We need the back half of a guide robot's body skin, 300 a year. Datum: the back plane of two frame tubes, leaning forward 10 degrees; its zero is 287 above the floor and 224.5 behind the base's axis. Heights run along the plane.

- M4 spacers, 12 long, at ±120, 125 and 615 up.
- Service panel: 190 x 330, corners 25, centred 200 up.
- Speakers: foam ducts of 64 bore at ±50, 440 up.
- Fan: 60 mm, 2,000 mm² free area, duct of 89 bore, 570 up.
- Stop button (hole 22.3, head 38 across and 27 high) and two 19 mm switches, 3 high, about 1 m above the floor. Only the stop may be easy to hit.
- Four microphones under the crown, 35 apart, on a bracket bonded to this skin. Its flat face falls 35 degrees to the back, with its middle 76 behind the base's axis and 1,204 above the floor.
- Front shell: meets it on the flanks at y = -9, -51, 1 and 46 from the base's axis, at heights 320, 625, 975 and 1,140 above the floor.
- Base: its rear cover ends in a collar 251 above the floor; this skin stops 1 above that.

It carries itself, the buttons, the microphones and a leaning hand. Little tooling money.

The tubes carry the load, so this is a cover: 3 mm ABS, vacuum-formed over a raised tool, drilled, routed and painted. Forming stretches the sheet to about 1.6 times the area that it covers, so it starts 5 mm thick; a 3 mm sheet would end near 2. A mould of this size would never pay at 300 a year.

What would be separate pieces I form into the skin. Four dimples sink to the spacers, so the screw heads lie below the surface. A well, 136 x 48 at its floor and 720 up, takes the buttons. It is about 13 deep in the middle: the two switches lie below the skin, while the stop's head stands some 14 out of it. All recesses have 20 degrees of draft, so they leave the tool.

The grilles are 5 mm slots. Over the fan six of them, 60 to 82 long, give about 2,150 mm², a little more than the fan's own free area, and all open inside the duct. Five over each speaker also stay within their duct. The panel's opening is 0.8 larger all round, and each microphone gets a 3 mm hole.

The model, in CadQuery:

```python
"""Rear shell. The origin is on the floor in the base's axis, with z up and y to the back; BACK is the brief's datum."""

import math
import cadquery as cq

SIDES = (1, -1)  # on BACK: the robot's right, then its left
CLEAR = {3: 3.4, 4: 4.5, 5: 5.5, 6: 6.6, 8: 9}  # clearance holes, ISO 273 medium


def sin(degrees):
    return math.sin(math.radians(degrees))


def cos(degrees):
    return math.cos(math.radians(degrees))


def tan(degrees):
    return math.tan(math.radians(degrees))


def pair(x, y=0):
    return [(x, y), (-x, y)]


WALL = 3
BODY_FOOT = 252
BODY_ROWS = [  # height, half width, y of the front, of the widest line and of the back, fullness of the front
    (238, 270.5, -263, 0, 270.5, 2.1),
    (280, 269.5, -254, -4, 270, 2.5),
    (320, 267.5, -246, -9, 268, 3.2),
    (365, 264, -242, -16, 265, 4),
    (415, 259.5, -238, -25, 259, 4.4),
    (475, 253, -235, -35, 250, 4.4),
    (545, 246, -231, -45, 238, 4.4),
    (625, 240.5, -225, -51, 222, 4.4),
    (715, 236.5, -215, -49, 204, 4.4),
    (805, 234, -199, -37, 186, 4.4),
    (895, 230.5, -178, -19, 169, 4.4),
    (975, 225, -155, 1, 156, 4.2),
    (1045, 216.5, -129, 20, 144, 4),
    (1100, 202.5, -102, 35, 134, 3.7),
    (1140, 179, -75, 46, 123, 3.7),
    (1170, 149.5, -46, 54, 113, 3.7),
    (1195, 113, -15, 61, 104, 3.7),
    (1212, 74, 15, 65, 93, 3.7),
    (1221, 38, 41, 67, 81, 3.7),
    (1224, 12, 60, 68, 72, 3.7),
]
FLANK_ROUND = 0.3  # share of a plain ellipse in the front, which gives the flanks their draft
SEAM_LINE = [(3, 180), (-9, 320), (-35, 475), (-51, 625), (-37, 805), (1, 975), (46, 1140), (86, 1290)]  # y, z of the shells' seam
SEAM_GAP = 0.8
BACK_LEAN = 10
BACK = cq.Plane((0, 224.5, 287), (-1, 0, 0), (0, cos(BACK_LEAN), sin(BACK_LEAN)))  # back of the rear uprights
SHELL_SCREW_VS = (125, 615)
SHELL_PILLAR = 12
DIMPLE, DIMPLE_DRAFT, DIMPLE_FLOOR_R, DIMPLE_EDGE_R = (17, 13), 20, 2, 6
HATCH_W, HATCH_H, HATCH_R, HATCH_V, HATCH_GAP = 190, 330, 25, 200, 0.8  # it opens on the fuses and the battery plug
VENT_W, VENT_PITCH = 5, 11
FAN_V = 570
SPEAKER_U = 50
SPEAKER_V = 440
GRILLE = (36, 54, 60, 54, 36)  # slot lengths over each speaker
FAN_VENTS = (60, 76, 82, 82, 76, 60)
WELL_V, WELL_FLOOR, WELL_SIZE = 720, 39, (136, 48)
STOP_HOLE, BUTTON_HOLE, BUTTON_U = 22.3, 19.2, 46  # IEC 60947-5-1 hole of 22.3
MIC_XS, MIC_HOLE, MIC_LEAN = (-52.5, -17.5, 17.5, 52.5), 3, 35
MICS = cq.Plane((0, 76, 1204), (1, 0, 0), (0, sin(MIC_LEAN), cos(MIC_LEAN)))  # flat face of the microphones' bracket; the sound holes run square to it
FRAME_X = 120


def section(z, half, front, widest, back, fullness):
    """Points round one level section of the body: elliptic behind the widest line, fuller before it."""
    points = []
    for angle in range(45, 405, 9):
        power, depth = (2, back - widest) if cos(angle) > 0 else (fullness, widest - front)
        reach = FLANK_ROUND + (1 - FLANK_ROUND) * (abs(sin(angle)) ** power + abs(cos(angle)) ** power) ** (-1 / power)
        points.append(cq.Vector(half * reach * sin(angle), widest + depth * reach * cos(angle), z))
    return points


def body_rings(inset):
    """All sections, moved square to the skin by inset; the first and the last stay level."""
    rings = [section(*row) for row in BODY_ROWS]
    moved = [[p - cq.Vector(p.x, p.y, 0).normalized() * inset for p in rings[0]]]
    for below, ring, above in zip(rings, rings[1:], rings[2:]):
        rise = [(a - p).normalized() + (p - b).normalized() for b, p, a in zip(below, ring, above)]
        moved.append([p - rise[k].cross(ring[(k + 1) % len(ring)] - ring[k - 1]).normalized() * inset for k, p in enumerate(ring)])
    return [*moved, [p - cq.Vector(0, 0, inset) for p in rings[-1]]]


def capsule(inset):
    return cq.Solid.makeLoft(
        [
            cq.Wire.assembleEdges([cq.Edge.makeSpline(ring, periodic=True, parameters=list(range(len(ring) + 1)))])
            for ring in body_rings(inset)
        ]
    )


def back_recesses(inset):
    """The screw dimples and the button well, larger by inset."""
    grow, height = inset * tan(45 - DIMPLE_DRAFT / 2), 30
    flare = height * tan(DIMPLE_DRAFT)
    places = [*((p, SHELL_PILLAR + WALL, DIMPLE) for p in SHELL_SCREWS), ((0, WELL_V), WELL_FLOOR, WELL_SIZE)]
    recesses = []
    for (u, v), floor, (length, width) in places:
        recess = (
            cq.Workplane("XY")
            .slot2D(length + 2 * grow, width + 2 * grow)
            .workplane(offset=height)
            .slot2D(length + 2 * (grow + flare), width + 2 * (grow + flare))
            .loft(ruled=True)
            .faces("<Z")
            .edges()
            .fillet(DIMPLE_FLOOR_R + inset)
        )
        recesses.append(recess.val().moved(cq.Location(BACK) * cq.Location((u, v, floor - inset))))
    return recesses


def body(inset):
    """The body as one solid: its outside at inset 0, the room within at inset WALL."""
    solid = capsule(inset).cut(*back_recesses(inset))
    skin = max(solid.Faces(), key=lambda face: face.Area())
    return solid.fillet(DIMPLE_EDGE_R - inset, [edge for mouth in skin.innerWires() for edge in mouth.Edges()])


def behind_seam():
    """All that lies behind the seam, above the foot."""
    return (
        cq.Workplane("YZ", origin=(-400, 0, 0))
        .spline([(y + SEAM_GAP / 2, z) for y, z in SEAM_LINE])
        .lineTo(400, SEAM_LINE[-1][1])
        .lineTo(400, SEAM_LINE[0][1])
        .close()
        .extrude(800)
        .intersect(cq.Workplane("XY", origin=(0, 0, BODY_FOOT)).box(1000, 1000, 1200, centered=(True, True, False)))
    )


def slot_rows(lengths, u, v):
    """Length and middle of each slot of a grille."""
    return [(length, (u, v + (k - (len(lengths) - 1) / 2) * VENT_PITCH)) for k, length in enumerate(lengths)]


SPEAKER_SLOTS = [row for side in SIDES for row in slot_rows(GRILLE, side * SPEAKER_U, SPEAKER_V)]
FAN_SLOTS = slot_rows(FAN_VENTS, 0, FAN_V)
SHELL_SCREWS = [p for v in SHELL_SCREW_VS for p in pair(FRAME_X, v)]

hatch = (
    cq.Workplane(BACK)
    .center(0, HATCH_V)
    .placeSketch(
        cq.Sketch().rect(HATCH_W + 2 * HATCH_GAP, HATCH_H + 2 * HATCH_GAP).vertices().fillet(HATCH_R + HATCH_GAP)
    )
    .extrude(70)
)

openings = (
    cq.Workplane(BACK)
    .pushPoints(SHELL_SCREWS)
    .circle(CLEAR[5] / 2)  # for M4, with room for a shell to grow
    .pushPoints([(0, WELL_V)])
    .circle(STOP_HOLE / 2)
    .pushPoints(pair(BUTTON_U, WELL_V))
    .circle(BUTTON_HOLE / 2)
)
for length, middle in SPEAKER_SLOTS + FAN_SLOTS:
    openings = openings.pushPoints([middle]).slot2D(length, VENT_W)
openings = openings.extrude(70)

mic_holes = cq.Workplane(MICS).pushPoints([(x, 0) for x in MIC_XS]).circle(MIC_HOLE / 2).extrude(30)

shell = (
    cq.Workplane(obj=body(0))
    .intersect(behind_seam())
    .cut(cq.Workplane(obj=body(WALL)))
    .cut(hatch)
    .cut(openings)
    .cut(mic_holes)
)

result = shell
```
